Datum: x = 0 at the impeller's middle, positive toward the fan; mm.

- Carries pump impeller, motor rotor and fan at 2,900 rpm; its front end is in water.
- Impeller bore 24, x = -12 to 24, key 8 × 7 × 25; 7 washer and M16 nut in front, 40 N m. Spacer, then 28 seal, x = 27 to 69.5; rubber flinger, x = 78 to 81.
- Lip seals: 35 at x = 86 to 93, 30 at x = 388 to 395.
- Bearings: 35 × 21 from x = 97, fixed both ways; 30 × 16 from x = 366, floating.
- Round the shaft between front bearing and core: bearing cap, bore 44, x = 118 to 130; rotor's end ring, bore 46, x = 147 to 168.
- Rotor core bore 36, x = 168 to 336, shrunk on; bars start at radius 31.5, core radius 48.4. Two poles, 0.7 T in the gap.
- Fan bore 28, x = 398 to 422, key 8 × 7 × 20, circlip.
- 450 N radial and 600 N toward the inlet at x = 0; 70 N m peak.
- 3,000 a year.

Water at one end and magnetic flux at the other settle the material. The two-pole flux crosses the rotor's middle: 2 × 0.7 × 48.4 mm over the core's 27 mm alone would need 2.5 T, which is saturated. With a magnetic shaft the path is 63 mm wide and needs 1.1 T. Stainless steel 430 is magnetic and resists clean water.

The shaft is turned from bar, the keyways are milled and the seats ground between centres. Flat ends would give the centres nothing to hold, so each end has a centre hole of 3.15 mm, countersunk to 6.7 mm.

The lip seals run on hard chrome. They rub at 5.3 m/s on the 35 and 4.6 m/s on the 30, and above 4 m/s a lip wants a face of about 55 HRC. 430 stays below 20 HRC, so the lips would groove it if it were bare and let water past; hard chrome is above 60 HRC. The shaft is therefore turned 0.1 mm smaller in diameter at x = 85 to 94 and x = 387 to 396, hard-chromed and ground back to 35.01 and 30.01 mm, which leaves 0.05 mm of chrome.

A 43 mm collar stands behind the front bearing. The water pulls toward the inlet, so the thrust goes through this collar, and the circlip in front only locates.

Bending is mild: 450 N × 82 mm on 28 mm gives 17 MPa. The weakest section is the 13 mm relief behind the thread. The nut's 40 N m pulls with about 12.5 kN there, or 94 MPa.

The core's seat is 36.06 mm, for the shrink fit.

CAD program (build123d, mm):

```python
"""Shaft, along x. Its origin lies at the impeller's middle."""

import math
from build123d import *

HUB_X = (-12, 24)
SPACER = (24.1, 44, 3)
SEAL_D = 28
SEAL_X = HUB_X[1] + SPACER[2]
SHAFT_X, SHAFT_THREAD, IMPELLER_BORE, COLLAR_D, CORE_SEAT_D, FAN_BORE = (-42, 428), 16, 24, 43, 36, 28
FRONT_BEARING, FRONT_BEARING_X = dict(bore=35, split=49.4, outside=80, wide=21), 97  # 6307-2Z/C3
REAR_BEARING, REAR_BEARING_X = dict(bore=30, split=40.2, outside=62, wide=16), 366  # 6206-2Z/C3
FRONT_LIP_X = 86
BEARING_CAP_X = FRONT_BEARING_X + FRONT_BEARING["wide"]
BEARING_CLIP = dict(groove=33, lug=5.6, back=3.9, hole=2.5)  # DIN 471
FAN_CLIP = dict(groove=26.6, lug=4.7, back=3.2, hole=2)  # DIN 471
CLIP_GROOVE = 1.6
KEY_WIDE = 8
KEY_HIGH = 7
KEY_SUNK = 4
IMPELLER_KEY, FAN_KEY = dict(x=7, long=25), dict(x=409.5, long=20)
CORE_X = 168
CORE_LONG = 168
FAN_X = 398
FAN_HUB = 24
CENTRE_HOLE = (3.15, 6.7, 6)  # drill, countersink of 60 degrees, depth


def across(x):
    return Plane.YZ.offset(x)


def outline(points, plane=Plane.XY):
    """A face through corners (u, v) or (u, v, corner radius)."""
    turning = sum(a[0] * b[1] - a[1] * b[0] for a, b in zip(points, points[1:] + points[:1]))
    with BuildSketch(plane) as sketch:
        Polygon(*[p[:2] for p in (points if turning > 0 else points[::-1])], align=None)
        for p in points:
            if len(p) > 2:
                fillet(sketch.vertices().sort_by_distance((p[0], p[1], 0))[0], p[2])
    return sketch.sketch


def ring(bore, outside, thick):
    with BuildPart() as part:
        with BuildSketch():
            Circle(outside / 2)
            Circle(bore / 2, mode=Mode.SUBTRACT)
        extrude(amount=thick)
    return part.part


def shaft_steps():
    """Diameter, start, end and lead-in (depth, length) of each step, from the nose to the tail."""
    core_seat, shoulder = CORE_SEAT_D + 0.06, REAR_BEARING["bore"] + 5
    steps = [(SHAFT_THREAD, HUB_X[0] - 3, (1.3, 2)), (SHAFT_THREAD - 3, HUB_X[0] + 1, None), (IMPELLER_BORE - 0.02, SEAL_X, (0.5, 0.8)),
             (SEAL_D, FRONT_LIP_X - 4, (0.6, 2.2)), (FRONT_BEARING["bore"] + 0.01, BEARING_CAP_X, (1.5, 3)), (COLLAR_D, CORE_X, None),
             (core_seat, CORE_X + CORE_LONG + 3, ((core_seat - shoulder) / 2, 2.5)), (shoulder, REAR_BEARING_X, None),
             (REAR_BEARING["bore"] + 0.01, FAN_X, (0.5, 1.8)), (FAN_BORE - 0.02, SHAFT_X[1], (0.8, 1.5))]
    starts = [SHAFT_X[0]] + [end for _, end, _ in steps]
    return [(diameter, start, end, edge) for start, (diameter, end, edge) in zip(starts, steps)]


def shaft_profile(steps):
    points = []
    for diameter, start, end, edge in steps:
        r = diameter / 2
        if not edge:
            points += [(start, r), (end, r)]
        elif end < CORE_X:
            points += [(start, r - edge[0]), (start + edge[1], r), (end, r)]
        else:
            points += [(start, r), (end - edge[1], r), (end, r - edge[0])]
    return points[:1] + [b for a, b in zip(points, points[1:]) if math.dist(a, b) > 0.01]


with BuildPart() as shaft:
    # finished sizes, with the hard chrome under the lip seals at x = 85 to 94 and x = 387 to 396
    revolve(outline([(SHAFT_X[0], 0), *shaft_profile(shaft_steps()), (SHAFT_X[1], 0)]), Axis.X)
    # centre holes for grinding
    drill, sink, depth = CENTRE_HOLE
    cone = (sink - drill) / 2 / math.tan(math.radians(30))
    for x, way in zip(SHAFT_X, (1, -1)):
        revolve(outline([(x, 0), (x, sink / 2), (x + way * cone, drill / 2), (x + way * depth, drill / 2), (x + way * (depth + 0.3 * drill), 0)]),
                Axis.X, mode=Mode.SUBTRACT)
    for x, clip in ((FRONT_BEARING_X - CLIP_GROOVE, BEARING_CLIP), (FAN_X + FAN_HUB, FAN_CLIP)):
        with Locations(across(x)):
            add(ring(clip["groove"], COLLAR_D, CLIP_GROOVE), mode=Mode.SUBTRACT)
    for key, diameter in ((IMPELLER_KEY, IMPELLER_BORE), (FAN_KEY, FAN_BORE)):
        with BuildSketch(Plane.XY.offset(diameter / 2 - KEY_SUNK)):
            with Locations((key["x"], 0)):
                SlotOverall(key["long"], KEY_WIDE)
        extrude(amount=KEY_HIGH, mode=Mode.SUBTRACT)

result = shaft.part
```
